Four uprights hold the two horizontal plates of an underwater vehicle 275 mm apart, face to face. Eight are needed a year. Heights are from the lower plate's top face.

- The lower plate, 4 mm thick, has one 5.5 mm hole on the upright's axis.
- Corner brackets sit on the front and back faces at both ends, with M4 bolts 17 and 30 mm from the plates.
- A lamp hangs on the front or back face by M4 bolts at 86.5 and 100.5 mm.
- A side rail lies on the inner face, with M3 screws at 117, 137 and 157 mm.
- A camera mount turns on the outer face about a point at 202 mm, with M4 bolts 20 mm above and below. Its locating plug has a collar 7.8 mm across, down to 2.8 mm under the face, and ends 6.2 mm deep.
- Loads: 55 N of pull, and 165 N sideways at the top.
- Fresh water. Brackets, lamp, rail and camera mount bear on faces 10 mm from the upright's axis.

Twelve M4 bolts land on three faces of each upright. Tapping them all would be slow and would fix every height, so I use a 20 x 20 aluminium profile with 6 mm slots and let slot nuts take them. Bought profile in 6063 needs only sawing to 275 mm, a few holes in a jig, and black anodising against the water.

Three 3.4 mm holes go right through for the rail's screws, whose heads can sink into the outer slot. At 202 mm an 8 mm recess, 2.8 mm deep, cuts through the slot's 1.8 mm lips and centres the plug's collar; the slot's floor, 6.2 mm down, stops its end.

The profile's 4.2 mm core is tapped M5 for 15 mm at the lower end, so one screw from below fixes the upright before the brackets go on. The upper end stays plain, because the brackets hold it.

The part in FreeCAD (millimetres):

```python
"""Post."""

import FreeCAD as App
import Part
from FreeCAD import Vector

POST = 20
POST_L = 275
SLOT_W, SLOT_LIP, SLOT_DEEP, POST_BORE = 6.2, 1.8, 6.2, 4.2
POST_TAP = 15  # M5 in the core's lower end
RAIL_ROWS = (-20, 0, 20)
M3 = 3.4
AXIS_Z = 137
MOUNT_Z = 202
TILT_PILOT = 8
PILOT_DEEP = 2.8


def post_outline():
    r = POST / 2
    half = [(r, r - 0.8), (r, SLOT_W / 2), (r - SLOT_LIP, SLOT_W / 2), (r - SLOT_LIP, 5.5), (6.5, 5.5), (r - SLOT_DEEP, 2.8)]
    side = [(x, -y) for x, y in half] + half[::-1]
    return [Vector(x * c - y * s, x * s + y * c, 0) for c, s in [(1, 0), (0, 1), (-1, 0), (0, -1)] for x, y in side]


points = post_outline()
profile = Part.Face(Part.makePolygon(points + points[:1]))
post = profile.extrude(Vector(0, 0, POST_L))

holes = [Part.makeCylinder(POST_BORE / 2, POST_L)]
for z in RAIL_ROWS:
    holes.append(Part.makeCylinder(M3 / 2, POST, Vector(POST / 2, 0, AXIS_Z + z), Vector(-1, 0, 0)))
holes.append(Part.makeCylinder(TILT_PILOT / 2, PILOT_DEEP, Vector(POST / 2, 0, MOUNT_Z), Vector(-1, 0, 0)))
holes.append(Part.makeCylinder(5 / 2, POST_TAP))

for hole in holes:
    post = post.cut(hole)

result = post.removeSplitter()
Part.show(result)
```
